- Holds a small video camera on the edge of a drone's lower plate and lets the owner set its tilt.
- Camera: 26 mm wide, 26 mm high, 14 mm deep without its lens, 12 g. It has an M2 thread in the middle of each side, and a lens 14 mm across that stands 7 mm out of the middle of its front.
- Plate: flat, 1.6 mm thick, with two 2.7 mm holes 16 mm apart, on a line 12 mm behind the plate's front edge. The camera is centred between them and looks out over that edge.
- The camera must tilt without touching the fasteners in the plate.
- Knocks in grass and in transport; outdoor use.
- 10,000 a year.

The camera has a thread in each side, so a U that grips it there gives the tilt axis for free: loosen two screws, tilt, tighten.

I make it from 1 mm 5052 aluminium sheet, pierced, trimmed and bent in a progressive die. This alloy bends at a 1 mm inside radius without cracking, and the cheeks flex enough to clamp the camera when the screws pull.

The inside width is 26 mm, the camera's own. The strip is 12 mm wide, which leaves 6 mm of plate in front of the foot.

The tilt holes are 18.5 mm above the plate. The camera's body corners swing on a radius of √(13² + 7²) = 14.8 mm, so they come down to 3.7 mm. M2.5 nuts on the foot reach 3 mm and the ends of their 5 mm screws 3.4 mm, so the camera just passes over them. The lens's rim swings lower, on √(14² + 7²) = 15.7 mm and so down to 2.8 mm, but only midway between the nuts, above the 1 mm foot. Over a nut's nearest corner, 5.1 mm from the middle, the round rim is still 3.7 mm up.

The cheeks end 6 mm above the tilt holes with 3 mm corner radii, so they do not snag grass or fingers.

The model, in build123d:

```python
"""Camera bracket."""

from build123d import *

FRAME_HOLE = 2.7
CAMERA = (26, 14, 26)
CAMERA_Z = 18.5
CAMERA_SCREW = 8
BRACKET_T, BRACKET_W, BRACKET_R = 1, 12, 1


def mirrored(half):
    return [*half, *((-y, z) for y, z in reversed(half))]


inner, t, top = CAMERA[0] / 2, BRACKET_T, CAMERA_Z + BRACKET_W / 2
with BuildPart() as bracket:
    with BuildSketch(Plane.XZ) as section:
        Polygon(*mirrored([(inner + t, 0), (inner + t, top), (inner, top), (inner, t)]), align=None)
        fillet(section.vertices().group_by(Axis.Y)[1], BRACKET_R)
        fillet(section.vertices().group_by(Axis.Y)[0], BRACKET_R + t)
    extrude(amount=BRACKET_W / 2, both=True)
    fillet(bracket.edges().filter_by(Axis.X).group_by(Axis.Z)[-1], 3)
    with GridLocations(2 * CAMERA_SCREW, 0, 2, 1):
        Cylinder(FRAME_HOLE / 2, 2 * t, mode=Mode.SUBTRACT)
    with Locations(Location((0, 0, CAMERA_Z), (0, 90, 0))):
        Cylinder(1.1, 4 * inner, mode=Mode.SUBTRACT)

result = bracket.part
```
